Under the belly of a camera quadcopter we need a bumper that meets stones before the main plate does. Datum: the plate's flat underside, midway between two M3 screws that stand 26 mm apart across the craft. The same screws hold posts above the plate, so their clamp must not slacken as the bumper ages. The plate reaches 23 mm to either side.

On flat ground the craft stands on feet elsewhere, with the floor 10.5 mm below the plate, and the bumper must stay clear of it. A hard landing on a stone can put 97 N on it. Screw heads are 5.7 mm across and 1.65 high, and mustn't touch the ground. Quantity: 4,000 a year, used outdoors.

The bumper must give and spring back, so it is moulded in TPU: a block 37 x 11 mm and 6 mm high, which leaves 4.5 mm to flat ground.

Soft plastic under a screw head would creep and let the post come loose. Each screw therefore passes through a 4.4 mm hole, into which a 4.5 mm metal sleeve, 2 mm long, is pressed. The head clamps on the sleeve. It lies in a well 4 mm deep, so its top stays 2.35 mm inside the sole.

A pocket 15 x 6.6 mm, open toward the plate, hollows the middle and leaves a 2 mm sole. It saves material, avoids a thick lump that would sink as it cools, and lets the sole flex under a stone. The outside and the pocket taper by 10°, so the piece leaves the mould easily. The flanks are still too steep to ride up over a stone met sideways: that would take a friction coefficient below tan 10° = 0.18, and TPU on stone has more. The wells leave walls of about 1.1 mm at the sole, and wear will show there first.

The part in build123d (millimetres):

```python
"""Belly skid, drawn upside down: z = 0 is the plate's underside, and z points down to the ground; x runs across the craft."""

from build123d import *

MID_POST = (13, 10)
SLEEVE_L = 2
SLEEVE_SEAT = 4.4
SKID_H, SKID_FLOOR, SKID_SIZE = 6, SLEEVE_L, (37, 11)
UP = (Align.CENTER, Align.CENTER, Align.MIN)


def both(*points):
    """Each point and its twin across the centre line."""
    return [(side * x, y) for x, y in points for side in (1, -1)]


def anticlockwise(points):
    area = sum(a[0] * b[1] - b[0] * a[1] for a, b in zip(points, [*points[1:], points[0]]))
    return list(points) if area > 0 else list(points)[::-1]


def outline(points, radius=0, plane=Plane.XY):
    """A polygon with rounded corners; a point's third number is its own radius."""
    points = anticlockwise(points)
    radii = {(round(x, 6), round(y, 6)): own[0] if own else radius for x, y, *own in points}
    with BuildSketch() as sketch:
        Polygon(*radii, align=None)
        for size in sorted(set(radii.values()) - {0}):
            fillet([v for v in sketch.vertices() if radii.get((round(v.X, 6), round(v.Y, 6))) == size], size)
    return plane * sketch.sketch


def rectangle(x, y, length, height):
    return [(x - length / 2, y - height / 2), (x + length / 2, y - height / 2), (x + length / 2, y + height / 2), (x - length / 2, y + height / 2)]


def skid_pocket():
    with BuildPart() as pocket:
        extrude(outline(rectangle(0, 0, 2 * MID_POST[0] - 11, SKID_SIZE[1] - 4.4), 1.5), SKID_H - SKID_FLOOR, taper=10)
    return pocket.part


pocket = skid_pocket()
with BuildPart() as skid:
    extrude(outline(rectangle(0, 0, *SKID_SIZE), 4), SKID_H, taper=10)
    add(pocket, mode=Mode.SUBTRACT)
    with Locations(*[(x, 0, SKID_FLOOR) for x, _ in both(MID_POST)]):
        Cone(3.1, 3.3, SKID_H - SKID_FLOOR, align=UP, mode=Mode.SUBTRACT)
        Hole(SLEEVE_SEAT / 2)

result = skid.part
```
